- Top cover of a field robot. It sheds rain and mist, and keeps the wheels' dirt off the body sides.
- Datum: middle of the frame's top, x right, y forward. The frame is 304 mm wide; end panels close it at y = ±618.
- Ten M5 screws from the payload rails above clamp it, at x = ±137 and y = 0, ±280 and ±455. The two rails are 30 mm wide and 1,030 mm long, and are bedded on sealant, which closes the screw holes.
- Six M16 cable glands: (±95, -105), (±42, 121), (±78, 121). One 22 mm supply outlet on the left, near y = -178, angled outward.
- Rear tyres: inner faces at x = ±274, y from -625 to -225.
- Front tyres at full lock, bump and axle tilt come in to about x = ±210, 60 mm below the top.
- A can cradle's posts begin at x = -224, at y = -183 and 173.
- 20 a year; no press tools.

Folding the whole cover from one sheet leaves no seams on top to leak. I use 1.5 mm DC01, laser-cut, bent on the brake and powder-coated white.

The top is 318 mm wide and 1,232 mm long. Both sides bend down 45 degrees, so water runs off clear of the body. Water between the payload rails must first run out past their ends, which lie 101 mm short of the top's; from there some reaches the sides and some leaves over the ends. There the top stops 2 mm short of the end panels' faces, so water would creep in behind them through an open joint. I close it with sealant: a bead goes along each panel's whole top edge just before the cover is laid on, and what squeezes out is smoothed into the 2 mm step. Taking a panel off cuts its bead; the step lets a new one be laid from outside, with the cover in place. The flank's depth follows its neighbours. At the cradle it is 84 mm down the slope, which ends about 3 mm short of the posts. Beside the front wheels it is cut back to 62 mm, because a deeper one would meet the steered tyre. At the rear it grows to 118 mm and bends a further 76 degrees into a fender that tucks in beneath, at least 25 mm from the tyre.

The screw holes are 6.5 mm for M5, since the frame below is a weldment. Gland holes are 16.3 mm. The outlet's 22.3 mm hole sits in the sloping flank, which gives it its angle.

The part in OpenSCAD (millimetres):

```openscad
// Cover. One folded sheet: the top, two sloping flanks and two rear fenders that tuck in.

$fn = 96;
eps = 0.01;

TUBE = 30;
FRAME_X = 152;
FRAME_Y = 615;
RAIL_X = FRAME_X - TUBE / 2;
PANEL_T = 3;
COVER_T = 1.5;
COVER_R = 2;
PANEL_Y = FRAME_Y + PANEL_T;
COVER_X = 159;
FLANK_ANGLE = 45;
FENDER_ANGLE = 76;
FENDER_DROP = 118;
// toward the rear, down the flank
FENDER_TIP = [558, 93];
FENDER_ROOT = [236, 118];
WAIST = [240, 84];
FRONT_FLANK = [[470, 62], [250, 62], [200, WAIST[1]]];  // cut back for the steered wheel
OUTLET_AT = [-178, 33];  // along Y, down the flank
GLANDS_AT = [[-95, -105], [95, -105], for (x = [-78, -42, 42, 78]) [x, 121]];
BUTTON_D = 16;
SOCKET_D = 22;
RAIL_SCREW_Y = [-455, -280, 0, 280, 455];
RAIL_SCREW_D = 6.5;
SIDES = [-1, 1];

COVER_Y = PANEL_Y - 2;  // a bead of sealant in the step of 2 closes the joint with each end panel

function unit(v) = v / norm(v);

// The arc that rounds corner p between its neighbours a and b.
function corner(a, p, b, r) =
    r == 0 ? [p] :
    let (
        u = unit(a - p),
        v = unit(b - p),
        h = acos(u * v) / 2,
        c = p + unit(u + v) * r / sin(h),
        start = p + u * r / tan(h) - c,
        from = atan2(start[1], start[0]),
        sweep = 180 - 2 * h,
        n = ceil(sweep * $fn / 360)
    )
    [for (i = [0 : n]) c + r * [cos(from + sweep * i / n), sin(from + sweep * i / n)]];

// A convex, counterclockwise outline through points; the third number rounds that corner.
module outline(points) {
    n = len(points);
    xy = [for (p = points) [p[0], p[1]]];
    polygon([
        for (i = [0 : n - 1])
            each corner(xy[(i + n - 1) % n], xy[i], xy[(i + 1) % n], points[i][2])
    ]);
}

module holes(d, spots) {
    for (p = spots)
        translate([p[0], p[1], -eps])
            cylinder(d = d, h = COVER_T + 2 * eps);
}

// The plane of a flange bent down along X: X runs along the bend, Y away from it.
module flange(angle) {
    translate([0, 0, -COVER_R])
        rotate([-angle, 0, 0])
            translate([0, 0, COVER_R])
                children();
}

// Bends the sheet down along X and puts the children on the flange.
module bend(length, angle) {
    n = ceil(angle * $fn / 360);
    outer = COVER_R + COVER_T;
    along = eps * [cos(angle), -sin(angle)];
    function at(r, a) = [r * sin(a), r * cos(a) - COVER_R];

    rotate([90, 0, 90])
        translate([0, 0, -length / 2])
            linear_extrude(length)
                polygon([
                    [-eps, 0],
                    [-eps, COVER_T],
                    for (i = [0 : n]) at(outer, angle * i / n),
                    at(outer, angle) + along,
                    at(COVER_R, angle) + along,
                    for (i = [n : -1 : 0]) at(COVER_R, angle * i / n)
                ]);
    flange(angle) children();
}

// The edge of the top where a flank begins: X runs along the robot, Y outward.
module top_edge(side) {
    translate([side * COVER_X, 0, 0])
        rotate([0, 0, -side * 90])
            children();
}

module fender() {
    span = FENDER_TIP - FENDER_ROOT;
    half = norm(span) / 2;
    middle = (FENDER_TIP + FENDER_ROOT) / 2;
    translate([middle[0], middle[1], 0])
        rotate([0, 0, atan2(span[1], span[0])])
            bend(2 * half, FENDER_ANGLE)
                linear_extrude(COVER_T)
                    outline([
                        [-half, 0, 0],
                        [half, 0, 0],
                        [half + 46, FENDER_DROP, 3],
                        [half - 128, FENDER_DROP - 12, 20],
                        [-half, 42, 10]
                    ]);
}

module flank() {
    rear = [[COVER_Y, 0], FENDER_TIP, FENDER_ROOT, WAIST];
    front = [[COVER_Y, 0], each FRONT_FLANK];
    top_edge(1)
        bend(2 * COVER_Y, FLANK_ANGLE) {
            linear_extrude(COVER_T)
                polygon([
                    each rear,
                    for (i = [len(front) - 1 : -1 : 0]) [-front[i][0], front[i][1]]
                ]);
            fender();
        }
}

difference() {
    union() {
        translate([-COVER_X, -COVER_Y, 0])
            cube([2 * COVER_X, 2 * COVER_Y, COVER_T]);
        flank();
        mirror([1, 0, 0]) flank();
    }
    holes(RAIL_SCREW_D, [for (s = SIDES, y = RAIL_SCREW_Y) [s * RAIL_X, y]]);
    holes(BUTTON_D + 0.3, GLANDS_AT);
    top_edge(-1)
        flange(FLANK_ANGLE)
            holes(SOCKET_D + 0.3, [OUTLET_AT]);
}
```
